This is the rear wall of a robot's inner frame, 20,000 a year. Positions are (from the middle, height over the floor) in mm; all but the last are mirrored. Hip servos are screwed on with M2 at (27, 240), (43, 240) and (27, 253), and each has a plug 8 mm wide at 35, up to height 243. Shoulder servos are screwed on at (25.5 and 47.5, 297.5 and 314). Each of these servos may be forced to 1.8 N m. A neck shelf 24 mm wide crosses above height 308.5. The back shell's M2 screws arrive at (42, 271) and (18, 315). A driver must pass to screws ahead at (42, 283) and (18, 243). Cables cross at (0, 248) in a grommet for an 18 mm hole in 1.5 mm sheet. The shell leaves 108 mm of width at the shoulders and 94 mm at height 250. From height 288 up, the cups for the arms' leads, which lie on the shoulder servos' outer faces, leave only 102 mm.

A forced shoulder pulls on its screws with 1.8 / 0.0165 = 109 N, 55 N on each of two. That calls for metal under the heads, and the grommet sets 1.5 mm. In 5052-H32 sheet the plate is light and blanks cleanly, and at this number it earns a progressive die, which punches holes and outline in successive steps.

It is 101 mm wide at the shoulders, to hold the servos' outer screws and stay 0.3 mm short of the cup on each side, and narrows at the waist to follow the shell. The top has a notch 24.4 mm wide for the neck's shelf, and the bottom two notches of 8.8 mm for the hip plugs.

Servo holes are 2.2 mm. Sheet of 1.5 mm holds too little M2 thread for a shell that is taken off for service, so the four back screws get 4.2 mm holes for clinch nuts. Four 5 mm holes pass the driver.

The part in FreeCAD (millimetres):

```python
"""Rear plate."""

import math
import FreeCAD as App
import Part
from FreeCAD import Vector

NECK_Z = 343
SHOULDER_X, SHOULDER_Z = 89, 318
HIP_X = 35
HIP_Z = 226
U_HEIGHT = 24  # from a joint's axis to the back of its bracket
SERVO_FACE = 14.5
HORN_FACE = 18.5
MID_HOLES, TAIL_HOLES = [(14, -8), (14, 8)], [(27, -8), (27, 8)]
SIDE_HOLES = [(x, z) for x in (4, 20.5) for z in (-11, 11)]
SOCKET_X, SOCKET = 13.5, (4, 8, 5)  # three-pin bus sockets, one beside the idler and one in the tail
LATCH = (1.3, 3)
SHEET = 1.5
CLEAR_M2 = 2.2
KEYHOLE_W, KEYHOLE_END = SOCKET[1] + 0.8, SOCKET_X + SOCKET[0] / 2 + LATCH[0] + 0.6  # the room that a plate or shell leaves round a plug
DISC_T = 10
PLATE_BOTTOM = HIP_Z + 10.5
SHELF_Z = NECK_Z - HORN_FACE - SERVO_FACE
SHELF_WIDTH = 24
PITCH_SERVO_X = SHOULDER_X - U_HEIGHT - DISC_T - HORN_FACE
CHEST_SCREWS = [(-42, 283), (42, 283), (-18, 243), (18, 243)]
BACK_SCREWS = [(-42, 271), (42, 271), (-18, 315), (18, 315)]
GROMMET_AT, GROMMET_HOLE, CLINCH_HOLE = (0, 248), 18, 4.2


def pin(x, y, d, z0, z1):
    """A post or a bore of diameter d from z0 up to z1."""
    return Part.makeCylinder(d / 2, z1 - z0, Vector(x, y, z0))


def pins(spots, d, z0, z1):
    return [pin(x, y, d, z0, z1) for x, y in spots]


HIP_HOLES = [(s * (HIP_X + y), HIP_Z + x) for s in (-1, 1) for x, y in MID_HOLES + TAIL_HOLES[:1]]
PITCH_HOLES = [(s * PITCH_SERVO_X + z, SHOULDER_Z - x) for s in (-1, 1) for x, z in SIDE_HOLES]


def plate_outline(half):
    """A frame plate's outline from its right half (x, height, corner radius)."""
    corners = half + [(-x, y, r) for x, y, r in reversed(half)]
    points = [Vector(x, y, 0) for x, y, r in corners]
    arcs = []
    for i, (x, y, r) in enumerate(corners):
        corner = points[i]
        back = (points[i - 1] - corner).normalize()
        ahead = (points[(i + 1) % len(points)] - corner).normalize()
        inward = (back + ahead).normalize()
        half_angle = back.getAngle(ahead) / 2
        setback = r / math.tan(half_angle)
        middle = corner + inward * (r / math.sin(half_angle) - r)
        arcs.append((corner + back * setback, middle, corner + ahead * setback))
    edges = []
    for i, (start, middle, end) in enumerate(arcs):
        edges.append(Part.Arc(start, middle, end).toShape())
        edges.append(Part.LineSegment(end, arcs[(i + 1) % len(arcs)][0]).toShape())
    return Part.Face(Part.Wire(edges))


WAIST = [(46.5, PLATE_BOTTOM, 2), (46.5, 244, 3), (43.5, 251, 3)]
PLUG_NOTCH = [(HIP_X + s * KEYHOLE_W / 2, z, r) for s, z, r in ((-1, PLATE_BOTTOM, 0.8), (-1, HIP_Z + KEYHOLE_END, 1), (1, HIP_Z + KEYHOLE_END, 1), (1, PLATE_BOTTOM, 0.8))]
REAR_OUTLINE = [*PLUG_NOTCH, *WAIST, (49.5, 282, 3), (PITCH_SERVO_X + SERVO_FACE - 0.3, 294, 3), (PITCH_SERVO_X + SERVO_FACE - 0.3, 320, 3), (SHELF_WIDTH / 2 + 0.2, 320, 1), (SHELF_WIDTH / 2 + 0.2, SHELF_Z - SHEET, 0.8)]
DRIVER_HOLE = 5

plate = plate_outline(REAR_OUTLINE).extrude(Vector(0, 0, SHEET))
plate = plate.cut(pins(HIP_HOLES + PITCH_HOLES, CLEAR_M2, -1, 2))
plate = plate.cut(pins(BACK_SCREWS, CLINCH_HOLE, -1, 2))
plate = plate.cut(pins(CHEST_SCREWS, DRIVER_HOLE, -1, 2))
plate = plate.cut(pin(*GROMMET_AT, GROMMET_HOLE, -1, 2))

result = plate
Part.show(result)
```
